- Seat for one drone motor, on top of the mount at the arm's tip.
- Datum: the motor's axis on the mount's flat top. x points outward along the arm, mm.
- Mount: M2.5 threads at (−19, ±15.5) and (21, ±12). Its tube socket stands up from x = −27 inward. A pocket under the middle leaves room for screw heads.
- Motor: base 37 in diameter, M3 threads 4.5 deep at (6.7, 6.7), (−5.7, 5.7), (−6.7, −6.7) and (5.7, −5.7). The turning bell is 41 in diameter.
- The plate must come off with the motor still on it.
- Load: 21 N upward, 0.41 N m about the axis, vibration.
- Outdoors, wet from spray, and under water after a capsize.
- 600 a year.

The motor is screwed on from below and the mount from above, so a separate plate lets the motor come off as a unit. The mount's screws lie about 24 mm from the axis, outside the 41 mm bell, where a key reaches them.

Phenolic laminate is light and does not corrode, and 2 mm is enough. With 21 N at the motor's screws and the mount's screws 40 mm apart, the moment is about 145 N mm. Across the 34 mm left beside the centre hole that gives 6 MPa. The same thickness leaves 4 mm of an M3 × 6 screw for the motor's thread.

The outline is 42 mm wide and runs from x = −26.5, just clear of the tube socket, to x = 27. Its outer corners are cut off and rounded to 3 mm. The centre hole is 8 mm. All holes and the outline are cut from sheet in one set-up, which keeps the two screw patterns true to each other.

The part in FreeCAD (millimetres):

```python
"""Motor plate."""

import math
import FreeCAD as App
import Part
from FreeCAD import Vector


def sin(degrees):
    return math.sin(math.radians(degrees))


def cos(degrees):
    return math.cos(math.radians(degrees))


def polar(radius, angle):
    return (radius * cos(angle), radius * sin(angle))


CLEAR = {2.5: 2.7, 3: 3.2, 4: 4.3}  # ISO 273 fine clearance holes
PLATE_T = 2
SOCKET_TO = -27
POD_W = 42
POD_FROM = -31
POD_TO = 27
POD_NOSE, POD_TAIL = 8, 9
POD_SCREWS = [(-19, 15.5), (-19, -15.5), (21, 12), (21, -12)]
MOTOR_SCREWS = [polar(19 / 2, 45), polar(16 / 2, 135), polar(19 / 2, 225), polar(16 / 2, 315)]  # 16 x 19 M3 pattern


def pod_outline(start):
    """The outline of the mount's top and of this plate, from start to the outer end."""
    w = POD_W / 2
    half = [(start, w - POD_TAIL + start - POD_FROM), (POD_FROM + POD_TAIL, w), (POD_TO - POD_NOSE, w), (POD_TO, w - POD_NOSE)]
    points = [Vector(x, -y, 0) for x, y in half] + [Vector(x, y, 0) for x, y in reversed(half)]
    return Part.Face(Part.makePolygon(points + points[:1]))


plate = pod_outline(SOCKET_TO + 0.5).extrude(Vector(0, 0, PLATE_T))
plate = plate.makeFillet(3, [e for e in plate.Edges if e.BoundBox.ZLength > PLATE_T / 2])

holes = [Part.makeCylinder(4, PLATE_T + 2, Vector(0, 0, -1))]
for x, y in MOTOR_SCREWS:
    holes.append(Part.makeCylinder(CLEAR[3] / 2, PLATE_T + 2, Vector(x, y, -1)))
for x, y in POD_SCREWS:
    holes.append(Part.makeCylinder(CLEAR[2.5] / 2, PLATE_T + 2, Vector(x, y, -1)))

result = plate.cut(holes)
Part.show(result)
```
